- Leads wires through the hollow rotor of an elbow drive, shields them from it, and carries the ring that measures the output's angle.
- It turns with the output, ±160°. The rotor around it runs at up to 3,030 rpm.
- Datum: z = 0 at the reducer's rear face, output toward −z.
- Output flange: hole Ø21, z −47 to −42, open toward the front.
- Rotor bore: Ø25, z −41 to 63.
- Steady bearing: bore Ø20, z 66.5 to 70.5.
- Encoder ring: bore Ø20.03, z 70.5 to 81.5, held by set screws.
- Plastic bush for the wires: Ø17 outside, 12 mm long, flange Ø23, pressed in from the front.
- The tube goes in from the front; bearing and ring follow from the rear.
- Yearly need: 500.

The bearing sets Ø20 outside and the bush Ø17 inside. That leaves a 1.5 mm wall, close to drawn tube, so I turn it from 6061-T6 tube with a tailstock to steady its 130.5 mm.

The front end has a Ø24 collar, 2 mm thick, that stops against the flange and backs the bush's rim. Behind it a seat of Ø20.95, 4.5 mm long, is bonded in the Ø21 hole. The rest is Ø20, so it passes that hole with 0.5 mm to spare all round and does not wipe the adhesive away.

From there the outside is plain to the rear end, because bearing and encoder ring must slide on from that side. Between flange and bearing the tube clears the rotor by 2.5 mm.

The wires leave the rear over bare metal, so the bore has a 0.7 mm chamfer there.

CAD program (CadQuery, mm):

```python
"""Medium cable tube."""

import cadquery as cq

BOND = 0.05
LEAD_IN = 0.5
TURNING_GAP = 0.5
WEB, END_PLATE, END_SPIGOT, ENCODER_PLATE = 4, 4, 2, 3
READER = (12, 18, 4)
READ_GAP = 0.5
RING_T = 2
RING_HUB = 4.5

length, stack, overhang = 34, 18, 5.5
bearing_w = 7
brake = (70, 15)
tube = 20
tube_bore = 17

# levels of the drive's stack
face = -length
floor = face - bearing_w - 6
stack_z = WEB + 1 + overhang
rim_z = stack_z + stack + overhang + END_SPIGOT + 1
deck_z = rim_z + END_PLATE
brake_hub = brake[1] + TURNING_GAP
ring_z = deck_z + brake_hub + RING_HUB + RING_T
plate_z = ring_z + READ_GAP + READER[2]
plate_top = plate_z + ENCODER_PLATE
slow_ring_z = plate_top + READER[2] + READ_GAP
tube_z = slow_ring_z + RING_T + RING_HUB

bore, seat, waist = tube_bore / 2, (tube + 1 - BOND) / 2, tube / 2
cable_tube_outline = [
    (bore, floor - 2 + LEAD_IN),
    (bore + LEAD_IN, floor - 2),
    (waist + 2 - LEAD_IN, floor - 2),
    (waist + 2, floor - 2 + LEAD_IN),
    (waist + 2, floor),
    (seat, floor),
    (seat, floor + 4.5),
    (waist, floor + 5.3),
    (waist, tube_z - 0.3),
    (waist - 0.3, tube_z),
    (bore + 0.7, tube_z),
    (bore, tube_z - 0.7),
]  # radius and z of turned outlines

result = (
    cq.Workplane("XZ")
    .polyline(cable_tube_outline)
    .close()
    .revolve(360, (0, 0, 0), (0, 1, 0))
)
```
